- Anchors a strap adjuster to the lower end of an exoskeleton's padded shoulder strap.
- Adjuster: a ladder lock for 25 mm webbing, with a round bar of 4.8 mm diameter between cheeks 25.6 mm apart. It must turn freely on the part and never come off.
- Shoulder strap: quilted fabric, 5 mm thick, about 48 mm wide at its end. The bar should sit just past that end, and there are 170 mm of strap behind it for the joint.
- Pull: up to 410 N along the strap, if the shoulder straps alone hold the trunk.
- Worn over clothing, and washed.
- Needed: 120 a year.

The lock is made for 25 mm webbing, so I use that, 1.5 mm thick. At 410 N it sees 410 / (25 × 1.5) = 11 MPa. The seam to the quilted strap is the weaker point, and it needs length.

The tab therefore has a 105 mm straight: 98 mm lie on the strap for stitching, and 7 mm carry the eye past its end. The webbing then turns round the bar at 2.5 mm inside radius, just clear of the bar's 2.4 mm, and comes back onto itself. The last 15 mm are sewn down as a hem and close the eye for good.

The flat piece is about 142 mm long. Its ends are sealed as it is cut, so that they do not fray in the wash.

The model, in CadQuery:

```python
"""Shoulder tab."""

import math

import cadquery as cq

WEBBING_W = 25
WEBBING_T = 1.5
WEBBING_EYE = [(210, 2.5), 7.8, (-30, 3)]  # round a buckle's bar, and back on itself
TABS = {"Buckle tab": 26, "Shoulder tab": 105}
TAB_HEM = 15


def polar(centre, r, angle):
    """The point at a radius and an angle in degrees about a centre."""
    a = math.radians(angle)
    return (centre[0] + r * math.cos(a), centre[1] + r * math.sin(a))


length = TABS["Shoulder tab"]
(turn, bar_r), slope, (back, fold_r) = WEBBING_EYE

# The eye bends about the bar, then the hem bends back about the fold
bar = (length, bar_r + WEBBING_T)
bar_end = turn - 90
fold = polar(polar(bar, bar_r + WEBBING_T + fold_r, bar_end), slope, turn)
fold_start = bar_end + 180
fold_end = fold_start + back
bar_mid = (bar_end - 90) / 2
fold_mid = (fold_start + fold_end) / 2

bar_outer = bar_r + WEBBING_T
fold_outer = fold_r + WEBBING_T
hem_x = fold[0] - TAB_HEM

result = (
    cq.Workplane("XZ")
    # underside of the webbing, out to the end of the hem
    .moveTo(0, 0)
    .lineTo(length, 0)
    .threePointArc(polar(bar, bar_outer, bar_mid), polar(bar, bar_outer, bar_end))
    .lineTo(*polar(fold, fold_r, fold_start))
    .threePointArc(polar(fold, fold_r, fold_mid), polar(fold, fold_r, fold_end))
    .lineTo(hem_x, fold[1] - fold_r)
    # and back along its upper side
    .lineTo(hem_x, fold[1] - fold_outer)
    .lineTo(*polar(fold, fold_outer, fold_end))
    .threePointArc(polar(fold, fold_outer, fold_mid), polar(fold, fold_outer, fold_start))
    .lineTo(*polar(bar, bar_r, bar_end))
    .threePointArc(polar(bar, bar_r, bar_mid), polar(bar, bar_r, -90))
    .lineTo(0, WEBBING_T)
    .close()
    .extrude(WEBBING_W / 2, both=True)
)
```
